In a machine that plays two small gongs, this part hangs both of them from two level M5 bolts, 47 mm apart, on which it is clamped upright between nuts and 10 mm washers. Measured from the midpoint between the bolts, the gongs hang 49 mm to the left and right, each on two rings of 1.6 mm wire, 18.8 mm inside and 26 mm apart; a gong weighs 87 g, is struck up to four times a second, and its top edge comes to 10.5 mm below the bolts' line. We need 1,500 a year, for use indoors and under awnings.

The load is small. One gong hangs 25.5 mm outside its bolt, so it bends the rail with 0.85 N x 25.5 = 22 N mm. An upright strip 12 mm high and 3 mm thick has a section modulus of 72 mm³, which leaves 0.3 MPa. A flat strip of mild steel is enough, laser cut without a bend or a die.

The 12 mm height covers the 10 mm washers and still ends 4.5 mm above the gongs. The bolt holes are 5.5 mm. The ring holes are 2.2 mm for the 1.6 mm wire, at 36 and 62 mm from the middle, and the strip ends 3.5 mm beyond the outer ones.

All holes lie on the strip's middle line, so it has no top, bottom, front or back to get wrong. It is tumbled after cutting, because the rings rock on the edges of their holes, and then painted.

The part in build123d (millimetres):

```python
"""Gong rail, laid flat: x is its height as it hangs, y runs along it, and the origin lies on one face, midway between the bolts."""

from build123d import *

CLEAR = {3: 3.4, 4: 4.5, 5: 5.5}
GONG_Y = 49
RAIL_Y = 65.5
RAIL_W = 12
RAIL_T = 3
RAIL_BOLT_Y = 23.5
RING_HOLE = 2.2
RING_APART = 13

with BuildPart() as rail:
    with BuildSketch():
        RectangleRounded(RAIL_W, 2 * RAIL_Y, 4)
        with GridLocations(0, 2 * RAIL_BOLT_Y, 1, 2):
            Circle(CLEAR[5] / 2, mode=Mode.SUBTRACT)
        with GridLocations(0, 2 * GONG_Y, 1, 2), GridLocations(0, 2 * RING_APART, 1, 2):
            Circle(RING_HOLE / 2, mode=Mode.SUBTRACT)
    extrude(amount=RAIL_T)

result = rail.part
```
